The iron of a small two-pole DC rotor, which carries the coils and the magnets' flux.

- Magnets: two arcs, 30 mm long, inner radius 10.6 mm; about 0.19 mWb per pole.
- Running gap to the magnets: 0.3 to 0.5 mm.
- Shaft: magnetic steel, 4.005 mm, with a 4.08 mm knurl 7 mm long near the core's rear end. The core is pushed on from the front.
- Coils: five of 125 turns, so 250 wires lie in each slot, laid in by a winding machine from outside. The commutator has five bars.
- End turns need 5 mm at each end, within 37 mm in all.
- The flux reverses with each turn, at about 5,850 rpm.
- 200,000 a year.

Reversing flux would heat solid iron, so the core is a stack of 0.5 mm electrical steel sheets, stamped and interlocked. Fifty-four sheets make 27 mm, which leaves the end turns their room.

A 20.4 mm diameter gives a 0.4 mm gap. Five coils need five slots. Each tooth is 2.3 mm wide. When two teeth carry a whole pole they see 0.19 mWb/(2 x 2.3 x 27 mm²) = 1.5 T, close to what the steel takes well, so I go no thinner. The middle is 7.6 mm across, and the magnetic shaft shares its flux.

Shoes 1 mm thick spread the flux at the gap and keep the wire in. Mouths of 1.6 mm let the winder lay it. Slot corners are rounded, and an epoxy coat insulates them.

The 4.02 mm bore slides along the shaft and is 0.06 mm tight on the knurl.

The model, in build123d:

```python
"""Rotor core."""

from build123d import *

CUT = Mode.SUBTRACT
SLOTS = 5
CORE_D = 20.4
CORE_L = 27
CORE_BORE = 4.02
TOOTH_W = 2.3
YOKE_D = 7.6
SHOE_T = 1
SLOT_MOUTH = 1.6


def slot_outline(coat=0):
    with BuildSketch() as slots:
        Circle(CORE_D / 2 - SHOE_T - coat)
        Circle(YOKE_D / 2 + coat, mode=CUT)
        with PolarLocations(CORE_D / 4, SLOTS):
            Rectangle(CORE_D / 2, TOOTH_W + 2 * coat, mode=CUT)
        fillet(slots.vertices(), 0.7 - coat)
    return slots.sketch


with BuildPart() as core:
    with BuildSketch():
        Circle(CORE_D / 2)
        Circle(CORE_BORE / 2, mode=CUT)
        add(slot_outline(), mode=CUT)
        with PolarLocations(CORE_D / 2, SLOTS, 180 / SLOTS):
            Rectangle(4 * SHOE_T, SLOT_MOUTH, mode=CUT)
    extrude(amount=CORE_L)

result = core.part
```
